Design the cutting blade of a melon peeler. The fruit spins while a head moves along it, and the peel must leave between blade and head.

Measured from the head's tilt axis:

- The cutting edge's outermost point stands 24 mm out, toward the fruit.
- The head's two flat sides are 36 mm apart. Its fruit-side face is 8 mm out, and its back is 16 mm on the other side.
- Each flat side has two M4 threads, 3 and 11 mm behind the axis, and 8 and 5 mm from the head's end face. The cutting edge faces away from that end, 14 mm from it.

Requirements:

- Peel up to 10 mm thick passes through.
- Passes lie 10.2 mm apart and leave ridges under 1 mm.
- Pressed on with 55 N; cutting force up to 300 N.
- It can't be fitted the wrong way round.
- Acid juice, daily washing; 50 a year.

The peel's way out settles the form: an arch that straddles the head. It leaves 15 mm between head and blade at the middle, enough for 10 mm of peel. With an outside radius of 19 mm, passes 10.2 mm apart leave ridges of 10.2² / (8 × 19) = 0.7 mm.

Stainless 420 can be hardened to hold an edge and still resists juice. The blank is cut from soft 1 mm strip, 14 mm wide, and rolled to shape before hardening. The strip stands edge-on to the cut, so the cutting force meets its 14 mm width.

The bevel is ground last, at 30° and on the inside only. The smooth outside then runs along the flesh while the bevel turns the peel inward. A 0.1 mm land is left at the edge. The legs end level with the head's back. Their 4.5 mm holes follow the staggered threads, so a reversed blade doesn't line up.

CAD program (OpenSCAD, mm):

```openscad
/* Blade. An arch of hardened strip, bevelled inside; the peel leaves through it. The arch's axis is z, parallel to the head's tilt axis and 5 mm nearer the fruit; the edge lies on z = 0, and y points to the head's back. */

$fn = 180;
eps = 0.01;

CLEAR_4 = 4.5;  // ISO 273 medium
EDGE_REACH = 24;
HEAD_L = 37;
HEAD_H = 36;
HEAD_Y1 = 16;
BLADE_W = 14;
BLADE_T = 1;
BEVEL = 30;
EDGE_LAND = 0.1;
BEVEL_L = (BLADE_T - EDGE_LAND) / tan(BEVEL);
BLADE_X = HEAD_L - BLADE_W;
ARCH_Y = HEAD_H / 2 + BLADE_T - EDGE_REACH;
BLADE_SCREWS = [[BLADE_X + 6, 3], [BLADE_X + 9, 11]];  // staggered, so that the blade fits one way only

inner = HEAD_H / 2;
leg = HEAD_Y1 - ARCH_Y;

module arch(r, leg) {
    circle(r);
    translate([-r, 0]) square([2 * r, leg]);
}

module bevel() {
    translate([0, 0, -eps])
        cylinder(h = 2 * BEVEL_L + eps,
                 r1 = inner + BLADE_T - EDGE_LAND + eps * tan(BEVEL),
                 r2 = inner - BLADE_T + EDGE_LAND);
}

module blade() {
    difference() {
        linear_extrude(BLADE_W)
            difference() {
                arch(inner + BLADE_T, leg);
                arch(inner, leg + eps);
            }
        bevel();
        for (p = BLADE_SCREWS)
            translate([-HEAD_H, p[1] - ARCH_Y, p[0] - BLADE_X])
                rotate([0, 90, 0])
                    cylinder(h = 2 * HEAD_H, d = CLEAR_4);
    }
}

blade();
```
